This cover closes one end of a mobile robot's lower tier and carries its bumper. There is one at each end, so 100 a year. The rear one comes off whenever the battery is changed.

Datum: robot centre on the floor plate's top, x towards this end. The plate above is at 140 mm. Both plates end at x = 350 and y = ±265, with 45 mm corner chamfers, and the cover should lie flush with them. The side panels end at x = 290. Two posts have faces at x = 347.5 with M4 threads at y = ±195, at heights 40 and 115.

The bumper is a bought safety edge, 430 × 22 mm, centred 16 mm up. It has M4 threads in its back at y = −160, 0 and 160, and a 3 mm lead. A bar behind the cover, its top 10 mm up, takes knocks. Each corner chamfer also shows an upright light, with a face about 115 × 13 mm. Feet and chair legs will touch it.

One sheet wraps the whole end, so there is no joint at the corners where feet strike. It is 2.5 mm 5052-H32, which bends without cracking at a 4 mm inside radius. Four bends of 45° follow the chamfers, and short returns meet the side panels with a 0.3 mm gap. The same gap is left at both plates.

Laser cutting makes the outline and the two 116 × 14 mm light slots in the flat. The post screws are countersunk afterwards, and the cover is powder coated. The screws are M4 to DIN 965, with heads 7.5 mm wide and 2.2 mm high. Countersinks just as wide would take only (7.5 − 4) / 2 = 1.75 mm of that height, so the heads would stand up to 0.45 mm proud where feet touch. The countersinks are therefore 8.6 mm wide. That takes 2.3 mm of head, and cuts (8.6 − 4.5) / 2 = 2.05 mm into the 2.5 mm sheet. ISO 7046 heads are 8.4 mm wide and 2.7 mm high and would still stand up to 0.4 mm proud, so they mustn't be used here.

Only four screws hold it to the posts, so it comes off quickly with its bumper still on. Three leads still tie it to the robot, one from the bumper and one from each light. Each needs a plug within reach behind the cover, and the bumper's goes on after its lead has passed the cover. The model doesn't have these plugs yet, so the wiring's designer is asked for them at both ends: four poles for the bumper, two for each light, and 150 mm of slack in each lead, so that a hand can reach the plugs once the cover is unscrewed. The bumper's three screws go in from behind through 4.5 mm holes. At 16 mm up, their heads clear the top of the bar. A fourth hole at y = 135 passes the bumper's lead, hidden behind the edge.

The part in build123d (millimetres):

```python
"""Lower end."""

import math
from dataclasses import dataclass
from build123d import *

PITCH = {2.5: 0.45, 3: 0.5, 4: 0.7, 5: 0.8, 6: 1, 8: 1, 12: 1, 15: 1, 16: 1, 19: 1, 22: 1}
CLEAR = {2.5: 2.9, 3: 3.4, 4: 4.5, 5: 5.5, 6: 6.6}
PANEL_SINK = 8.6  # sinks a DIN 965 M4 head, 7.5 wide and 2.2 high
LENGTH, WIDTH, CORNER = 700, 530, 45
SKIN = 2.5
SKIN_BEND = 4
SEAM = 0.3
LOWER_H = 140
END_POST_Y = 195
PANEL_L = 580
END_SCREWS = (40, 115)
LIGHT_W = 14
LIGHT_L = 116
BUMPER_Z = 16
BUMPER_SCREWS = (-160, 0, 160)
BUMPER_LEAD = 135


@dataclass
class Holes:
    """Like holes. Each is drilled along -z of its place, which is also the place of its screw."""
    places: list
    d: float
    depth: float
    thread: float = 0  # tapped so deep
    sink: float = 0  # countersunk to this diameter
    reamed: bool = False

    core = property(lambda h: round(h.d - PITCH[h.d], 2) if h.thread else h.d)


def half_section(points):
    with BuildSketch(Plane.XZ) as section:
        with BuildLine():
            Polyline(*points, close=True)
        make_face()
    return section.sketch


def drill(*groups):
    """Cuts groups of holes in the part that is being built."""
    for h in groups:
        r, over = h.core / 2, 1 if h.sink else 0.2
        wall = [(h.sink / 2, 0), (r, r - h.sink / 2)] if h.sink else [(h.d / 2, 0), (h.d / 2, -h.thread), (r, -h.thread)] if h.thread else [(r, 0)]
        bit = Solid.revolve(half_section([(0, over), (wall[0][0] + over * bool(h.sink), over), *wall[1:], (r, -h.depth), (0, -h.depth - 0.6 * r)]).face(), 360, Axis.Z)
        add([bit.moved(place) for place in h.places], mode=Mode.SUBTRACT)


def strip(corners, thickness, radius):
    """The edge view of a bent sheet whose outside runs anticlockwise through the corners."""
    outer = [Vector(c) for c in corners]
    normals = [Vector(0, 0, 1).cross((b - a).normalized()) for a, b in zip(outer, outer[1:])]
    inner = [p + (m + n) * (thickness / (1 + m.dot(n))) for p, m, n in zip(outer, [normals[0], *normals], [*normals, normals[-1]])]
    with BuildSketch() as section:
        with BuildLine():
            FilletPolyline(*outer, radius=radius + thickness)
            FilletPolyline(*inner, radius=radius)
            Line(outer[0], inner[0])
            Line(outer[-1], inner[-1])
        make_face()
    return section.sketch


def panel_holes(places):
    return Holes(places, CLEAR[4], SKIN, sink=PANEL_SINK)


END_HALF = [(PANEL_L / 2 + SEAM, -WIDTH / 2), (LENGTH / 2 - CORNER, -WIDTH / 2), (LENGTH / 2, CORNER - WIDTH / 2)]
END_PATH = END_HALF + [(x, -y) for x, y in END_HALF[::-1]]
LIGHTS = [Plane((LENGTH / 2 - CORNER / 2, side * (WIDTH - CORNER) / 2, LOWER_H / 2), (0, 0, 1), (1, side, 0)).location for side in (-1, 1)]


def facing_x(x, points):
    return [Pos(x, y, z) * Rot(0, math.copysign(90, x), 0) for y, z in points]


def end_holes(heights):
    return panel_holes(facing_x(LENGTH / 2, [(y, z) for y in (-END_POST_Y, END_POST_Y) for z in heights]))


BUMPER_HOLES = Holes(facing_x(LENGTH / 2, [(y, BUMPER_Z) for y in (*BUMPER_SCREWS, BUMPER_LEAD)]), CLEAR[4], SKIN)  # the last takes the lead

with BuildPart() as cover:
    extrude(Pos(0, 0, SEAM) * strip(END_PATH, SKIN, SKIN_BEND), LOWER_H - 2 * SEAM, dir=(0, 0, 1))
    with BuildSketch(*[Plane(place) for place in LIGHTS]):
        SlotOverall(LIGHT_L, LIGHT_W)
    extrude(amount=-SKIN, mode=Mode.SUBTRACT)
    drill(end_holes(END_SCREWS), BUMPER_HOLES)

result = cover.part
```
